- One of two stub axles of a snake robot's hinge. It also keys a bevel wheel to the inner fork arm.
- Distances run outward along the hinge axis from the joint's middle.
- Wheel hub: hexagonal socket, 7.00 mm across flats, 8.2–12.2, with an M3 thread on the axis further in.
- Inner arm, aluminium: hexagonal hole, 7.00 mm across flats, 12.2–15.7.
- Flanged ball bearing: 8 mm bore, 15.7–20.7. Its inner ring must be clamped to the arm.
- Outer arm: outer face at 20.8, bearing seat 16 mm.
- It can only be put in from outside, and must come out again.
- Cables cross the middle, so it may not reach further in than the socket.
- Load at stall: 9.8 N m of torque between wheel and arm; on the bearing, 400 N radial, 460 N axial from the arm, and 6 N m of tilting.
- Dry; 15 a year.

One piece has to key, carry and clamp. From inside out it has a hexagon, a journal and a head, each no smaller than the last, so it slides in from outside.

The hexagon is 6.94 mm across flats and runs through arm and hub. The 0.06 mm of play is filled by retaining compound. Counted as a tube of 6.94 by 3.3 mm, it sees 16 × 9.8 N m × 6.94 / π(6.94⁴ − 3.3⁴), about 157 MPa of shear. The tilting adds 6 N m / 31 mm³, about 190 MPa of bending; 42CrMo4 bears both. It is turned, then the hexagon is milled.

The 7.99 mm journal starts at 15.9, 0.2 mm outside the arm's face. So the 9.6 mm head bears on the inner ring before the journal's step can reach the arm. An M3 countersunk screw through the pin pulls wheel, arm and bearing together. With the screw gone, the compound still holds the hexagon, and the head lies on the bearing with no gap for a tool. A plain bore would give nothing to pull on, so it is drilled 3.3 mm and tapped M4 for 3.5 mm below the countersink. The M3 screw still passes, and an M4 screw, through a sleeve that stands on the outer arm, draws the pin once heat has softened the compound. The head stands 0.7 mm proud of the outer arm.

CAD program (FreeCAD, mm):

```python
"""Wheel pin. The hinge is two stub pins, put in from outside, so that the harness can cross its middle. This one's screw clamps
hinge bearing, inner arm and pitch wheel together."""

import math

import FreeCAD as App
import Part
from FreeCAD import Vector

BREAK = 0.3  # lead-in chamfers
HEX_PLAY = 0.06  # of a milled hexagon in its broached hole; the compound fills it
BEARING_FIT = 0.01
OUTER_GAP = 33.6
INNER_GAP = 24.4
PIN_D = 8
PIN_BEARING_W = 5
PIN_FLANGE_T = 1.1
INNER_W = OUTER_GAP - 2 * PIN_FLANGE_T
PIN_HEAD_D = 9.6
PIN_HEAD_T = 0.8
PIN_SEAT = 7
PIN_SHORT = 0.2
M3_CLEAR = 3.3  # also the tapping drill for M4
M3_SINK = 6.8
M4, DRAW_THREAD_L = 4, 3.5  # thread for drawing the pin out, below the countersink
PITCH_SOCKET = 4


def half_section(points):
    """A turned piece's section, from (radius, z)."""
    corners = [Vector(r, 0, z) for r, z in points]
    return Part.Face(Part.makePolygon(corners + corners[:1]))


def flats(across_flats, d, z):
    """What milling a hexagon takes off a shaft of diameter d."""
    r = across_flats / 2 / math.cos(math.radians(30))
    angles = [math.radians(30 + 60 * i) for i in range(6)]
    corners = [Vector(r * math.cos(a), r * math.sin(a), z) for a in angles]
    hexagon = Part.Face(Part.makePolygon(corners + corners[:1]))
    disc = Part.Face(Part.Wire(Part.makeCircle(d, Vector(0, 0, z))))
    return disc.cut(hexagon)


HUB_END = INNER_GAP / 2
PIN_JOURNAL_D, SEAT_END, PIN_HEAD = PIN_D - BEARING_FIT, INNER_W / 2 + PIN_SHORT, INNER_W / 2 + PIN_BEARING_W
PIN_END = PIN_HEAD + PIN_HEAD_T
PIN_TOP = [(PIN_JOURNAL_D / 2, PIN_HEAD), (PIN_HEAD_D / 2, PIN_HEAD), (PIN_HEAD_D / 2, PIN_END - BREAK), (PIN_HEAD_D / 2 - BREAK, PIN_END)]
WHEEL_PIN_TIP = HUB_END - PITCH_SOCKET + 0.3
WHEEL_PIN_OUTSIDE = [(PIN_SEAT / 2 - BREAK, WHEEL_PIN_TIP), (PIN_JOURNAL_D / 2, WHEEL_PIN_TIP + 0.8)] + PIN_TOP

SINK_END = PIN_END - (M3_SINK - M4) / 2
WHEEL_PIN_BORE = [
    (M3_SINK / 2, PIN_END),
    (M4 / 2, SINK_END),
    (M4 / 2, SINK_END - DRAW_THREAD_L),  # tapped M4, drawn at the thread's outer diameter
    (M3_CLEAR / 2, SINK_END - DRAW_THREAD_L),
    (M3_CLEAR / 2, WHEEL_PIN_TIP),
]

stub = half_section(WHEEL_PIN_OUTSIDE + WHEEL_PIN_BORE).revolve(Vector(0, 0, 0), Vector(0, 0, 1), 360)
stub = stub.cut(flats(PIN_SEAT - HEX_PLAY, PIN_HEAD_D, WHEEL_PIN_TIP).extrude(Vector(0, 0, SEAT_END - WHEEL_PIN_TIP)))

result = stub.removeSplitter()
Part.show(result)
```
